Swinging arm and gear housing for the left drive wheel of a 2.85 kg cleaning robot. Datum: pivot axis at the motor's front face; x aft, y up, z outboard.
- Motor: on the pivot, running inboard, can 24.4 × 30.8 mm, boss 6.4 mm, two M2.5 threads 17 mm apart.
- Gear pins, 2 mm: (17.2, 5.3) and (35.2, 4.5). Gears are 29.6 mm across and end at z 13. A cover meets the arm at z 10.2.
- Wheel axle, 4 mm, in two 4 × 8 × 4 bushes: (51.8, −2.5).
- Tyre: 65 mm, z −17.8 to −0.8. Its hub is hollow as far as z −8.8.
- Body bearing: 28.9 mm bore, z −24.7 to −21.3. A 3 mm pivot pin in the cover runs in a second one, z 16.2 to 20.
- Spring: pulls 7 N aft at (−4.1, 34), z 9.2.
- Stops: wheel up at (35.2, 21.9); after 29° of drop, an edge at (8.5, 27.5) and a switch's lever at (9.9, 33.9).
- Load: 14 N at the tyre, 0.3 N m.
- Dust and hair. 60,000 a year.

One moulding has to hold motor, gears and wheel in line, so I make it an ABS tray, open outboard, with 1.8 mm walls that follow the gears.

The motor sits in a sleeve whose inboard end, 28.4 mm across, is the pivot journal. That saves a separate shaft there and keeps the motor's mass on the axis.

A nose 11.6 mm across reaches 8.6 mm inboard, into the hollow hub, and carries the inner of the two bushes. The tyre's middle is then only 2.7 mm beyond that bush's middle, and the bushes are 10 mm apart. With 14 N at the tyre the nearer one carries 14 × 12.7 / 10 = 18 N.

A lever rises 35 mm from the pivot. It meets the drop stop, and a 2 mm web beside it has the spring's hole. The gear pins press into blind bosses, and blind holes in the cover shut in their other ends, so they can't creep out. Three bosses outside the gear room take the cover's screws. The floor thins to 1.5 mm under the motor's screws, so that short screws reach enough thread.

The model, in build123d:

```python
"""Left arm."""

import math
from build123d import *

DRAFT = 0.6
COVE = 1
THIN_COVE = 0.8
SMALL_PILOT, SMALL_CLEAR, SMALL_BOSS_D = 1.7, 2.5, 5.2  # for 2.2 mm thread-forming screws
LUG = 2  # thickness under a screw's head
MODULE = 0.6
PINION_TEETH = 12
WHEEL_TEETH = 48
CENTRES = MODULE * (PINION_TEETH + WHEEL_TEETH) / 2
FACE, LEVELS = 3.4, (2.2, 5.9, 9.6)  # tooth width, and where each stage lies over the motor's face
CASE_WALL, CASE_DEPTH, CASE_WIDTH = 1.8, 10.2, 15.2
LOBE_R = 17.4
PIN_D = 2
PIN_FLOOR = 0.55
BUSH_D = 8
BUSH_L = 4
BUSHES = (7.6, 17.6)
NOSE_D = 11.6
MOTOR_SCREW_R = 8.5
MOTOR_BOSS_D = 6.4
MOTOR_WALL = 1.5  # an M2.5 x 4 screw takes 2.5 of the 3 mm thread
TYRE_D = 65
PIVOT_Y = -38
PIVOT_Z = 35
ZIGZAG = 20  # the gears lie over the line from pivot to axle
ARM_L = CENTRES * (1 + 2 * math.cos(math.radians(ZIGZAG)))
ARM_TILT = -math.degrees(math.asin((PIVOT_Z - TYRE_D / 2) / ARM_L))
SLEEVE_D, SLEEVE_L, JOURNAL_L = 28.4, 24.7, 3.6  # the arm turns on the sleeve round its motor
LEVER_R = 35
LEVER_LEAN = 15
SPRING_Z = 69
SPRING_Y = (-39.5, 20)


def polar(r, angle, centre=(0, 0)):
    return centre[0] + r * math.cos(math.radians(angle)), centre[1] + r * math.sin(math.radians(angle))


def outline(*corners):
    """A polygon; a third number rounds that corner."""
    with BuildSketch() as sketch:
        Polygon(*[corner[:2] for corner in corners], align=None)
        for x, y, *radius in corners:
            if radius:
                fillet(sketch.vertices().sort_by_distance((x, y, 0))[0], radius[0])
    return sketch.sketch


def rect(x0, x1, y0, y1, r=0):
    with BuildSketch() as sketch:
        with Locations(((x0 + x1) / 2, (y0 + y1) / 2)):
            RectangleRounded(abs(x1 - x0), abs(y1 - y0), r) if r else Rectangle(abs(x1 - x0), abs(y1 - y0))
    return sketch.sketch


def pad(length, width, at=(0, 0), r=0):
    return rect(at[0] - length / 2, at[0] + length / 2, at[1] - width / 2, at[1] + width / 2, r)


def discs(d, *centres):
    with BuildSketch() as sketch:
        with Locations(*(centres or [(0, 0)])):
            Circle(d / 2)
    return sketch.sketch


def slot(a, b, width):
    with BuildSketch() as sketch:
        SlotCenterPoint(((a[0] + b[0]) / 2, (a[1] + b[1]) / 2), b, width)
    return sketch.sketch


def hull(circles, grow=0):
    """The outline stretched anticlockwise round circles (x, y, r); a negative r is a hollow."""
    circles = [(x, y, r + grow) for x, y, r in circles]
    normals = [math.degrees(math.atan2(b[1] - a[1], b[0] - a[0]) - math.acos((a[2] - b[2]) / math.dist(a[:2], b[:2]))) for a, b in zip(circles, circles[1:] + circles[:1])]
    with BuildSketch() as sketch:
        with BuildLine():
            for k, (x, y, r) in enumerate(circles):
                come, go, (x1, y1, r1) = normals[k - 1], normals[k], circles[(k + 1) % len(circles)]
                turn = (go - come) % 360 if r > 0 else -((come - go) % 360)
                ThreePointArc(*(polar(r, angle, (x, y)) for angle in (come, come + turn / 2, go)))
                Line(polar(r, go, (x, y)), polar(r1, go, (x1, y1)))
        make_face()
    return sketch.sketch


def tapered(shape, z0, z1, angle=DRAFT):
    """The sketch drawn from z0 to z1, narrowing as it goes."""
    solids = []
    for face in shape.faces():
        solid = Solid.extrude(Pos(0, 0, z0) * face, (0, 0, z1 - z0))
        if angle:
            flanks = [f for f in solid.faces() if abs(f.normal_at().Z) < 0.5]
            solid = solid.draft(flanks, Plane((0, 0, z0), z_dir=(0, 0, z1 - z0)), angle)
        solids.append(solid)
    return Part(solids)


def rise(shape, z0, z1, angle=DRAFT):
    """Adds a drafted boss, rib or wall to the part being built."""
    add(tapered(shape, z0, z1, angle))


def sink(shape, z0, z1, angle=DRAFT):
    """Cuts a drafted hole or pocket into the part being built."""
    add(tapered(shape, z0, z1, angle), mode=Mode.SUBTRACT)


def pierce(shape, z0, z1):
    sink(shape, z0, z1, 0)


def turned(*profile, at=(0, 0)):
    """A profile of (r, z) revolved about an upright axis."""
    section = Plane.XZ * outline(*profile)
    return Pos(*at) * Solid.revolve(section.face(), 360, Axis.Z)


def level(shape, z):
    """The edges that lie at the height z."""
    return [edge for edge in shape.edges() if all(abs((edge @ t).Z - z) < 1e-4 for t in (0, 0.3, 1))]


def hollow(shape, mouth, floor, r=COVE, angle=DRAFT):
    """The form of a drafted pocket whose floor meets its walls in a radius."""
    return Part([form.fillet(r, level(form, floor)) for form in tapered(shape, mouth, floor, angle).solids()])


def rooted(shape, z0, z1, r=COVE):
    """A drafted wall, rib or post that spreads into the face at z0 with a radius."""
    solids = []
    for face in shape.faces():
        ground = tapered(pad(500, 500), z0, z0 - math.copysign(1, z1 - z0), 0)
        whole = (ground + tapered(face, z0, z1)).solid()
        solids += (whole.fillet(r, [edge for edge in level(whole, z0) if edge.length < 499 or edge.is_closed]) - ground).solids()
    return Part(solids)


def ear_centres(ears):
    return [polar(r + 2.5, angle, (x, y)) for x, y, r, angle in ears]


def ear_plan(ears):
    with BuildSketch() as sketch:
        for (x, y, r, angle), centre in zip(ears, ear_centres(ears)):
            add(slot(polar(r - 2, angle, (x, y)), centre, SMALL_BOSS_D))
    return sketch.sketch


def case_room(lobes, floor):
    """Room inside the half of a gear case whose outer face lies at floor."""
    return hollow(hull(lobes, -CASE_WALL), CASE_DEPTH, floor + math.copysign(CASE_WALL, CASE_DEPTH - floor), CASE_WALL / 2)


def case_half(lobes, ears, floor, bosses=False):
    """A tray from the seam to floor, with lugs for the screws or with bosses that take their threads."""
    way = math.copysign(1, floor - CASE_DEPTH)
    rise(hull(lobes), CASE_DEPTH, floor)
    rise(ear_plan(ears), CASE_DEPTH, floor if bosses else CASE_DEPTH + way * LUG, DRAFT if bosses else 0)
    add(case_room(lobes, floor), mode=Mode.SUBTRACT)
    if bosses:
        sink(discs(SMALL_PILOT + 0.1, *ear_centres(ears)), CASE_DEPTH, floor)
    else:
        pierce(discs(SMALL_CLEAR, *ear_centres(ears)), CASE_DEPTH, floor)


def pin_seats(floor, hole, *seats):
    """Bosses (place, height of their face) that shut the gears' pins in; a hole that only guides its pin widens toward the gears."""
    for at, face in seats:
        rise(discs(5.2, at), floor + math.copysign(1, CASE_DEPTH - floor), face)
    sink(discs(hole, *(at for at, _ in seats)), floor + math.copysign(PIN_FLOOR, CASE_DEPTH - floor), CASE_WIDTH if floor < CASE_DEPTH else 0, -DRAFT if hole > PIN_D else 0)


def motor_seat(at, angle, screw_r=MOTOR_SCREW_R, boss=MOTOR_BOSS_D, floor=0):
    pierce(discs(boss + 0.1, at) + discs(2.8, polar(screw_r, angle, at), polar(-screw_r, angle, at)), floor, floor + CASE_WALL)
    pierce(discs(2 * screw_r + 5.6, at), floor + MOTOR_WALL, floor + CASE_WALL + 0.3)


def bearing_seat(d, mouth, floor, at=(0, 0)):
    """A lead-in, then 2.4 mm without draft that grip."""
    knee = floor + math.copysign(2.4, mouth - floor)
    return turned((0, mouth), (d / 2 + 0.25, mouth), (d / 2, knee), (d / 2, floor), (0, floor), at=at)


def bush_bores(at, start, way):
    """Two seats for 4 x 8 x 4 bushes and the passage between them, for an axle that begins at start."""
    (a, b), z = BUSHES, lambda along: start + way * along
    return [bearing_seat(BUSH_D - 0.08, z(a), z(a + BUSH_L), at), tapered(discs(6.2, at), z(a + BUSH_L), z(b)), bearing_seat(BUSH_D - 0.08, z(b + BUSH_L), z(b), at)]


GEARS_END = LEVELS[2] + FACE
ARM_AXLE = polar(ARM_L, ARM_TILT)
ARM_FIRST = polar(CENTRES, ARM_TILT + ZIGZAG)
ARM_SECOND = polar(CENTRES, ARM_TILT, ARM_FIRST)
ARM_LOBES = [(0, 0, 15.7), (20, -32, -20), (*ARM_AXLE, 18), (*ARM_SECOND, LOBE_R), (*ARM_FIRST, LOBE_R)]
ARM_EARS = [(0, 0, 15.7, 240), (*ARM_AXLE, 18, 45), (*ARM_FIRST, LOBE_R, 122)]
ARM_MOTOR_TURN = ARM_TILT + ZIGZAG + 90
LEVER = polar(LEVER_R, 90 + LEVER_LEAN)


def arm_motor_bore():
    return hollow(discs(25.4), -SLEEVE_L, 0, THIN_COVE, 1)


eye = (SPRING_Y[0] - PIVOT_Y - 2.6, SPRING_Z - PIVOT_Z)
with BuildPart() as arm:
    rise(slot((0, 0), LEVER, 3.2) + discs(6, LEVER), CASE_DEPTH, 0)  # lever for the spring, the stop and the drop switch
    rise(outline(polar(13, 104), polar(31, 105), polar(13, 150)), CASE_DEPTH, CASE_DEPTH - LUG, 0)
    rise(slot(LEVER, eye, 5.2), CASE_DEPTH, CASE_DEPTH - LUG, 0)
    pierce(discs(2.2, eye), CASE_DEPTH - LUG, CASE_DEPTH)
    sink(discs(2.6, LEVER), CASE_DEPTH, 0)
    case_half(ARM_LOBES, ARM_EARS, 0, bosses=True)
    rise(discs(SLEEVE_D + 2.4), 0, JOURNAL_L - SLEEVE_L, 1)
    rise(discs(SLEEVE_D), JOURNAL_L - SLEEVE_L, -SLEEVE_L, 1)
    add(arm_motor_bore(), mode=Mode.SUBTRACT)
    add(rooted(discs(NOSE_D, ARM_AXLE), 0, GEARS_END - BUSHES[1] - BUSH_L))
    rise(discs(NOSE_D, ARM_AXLE), 1, GEARS_END - BUSHES[0])
    add(bush_bores(ARM_AXLE, GEARS_END, -1), mode=Mode.SUBTRACT)
    pin_seats(0, PIN_D - 0.03, (ARM_FIRST, LEVELS[0] - 0.1), (ARM_SECOND, LEVELS[1] - 0.1))
    motor_seat((0, 0), ARM_MOTOR_TURN)

result = arm.part
```
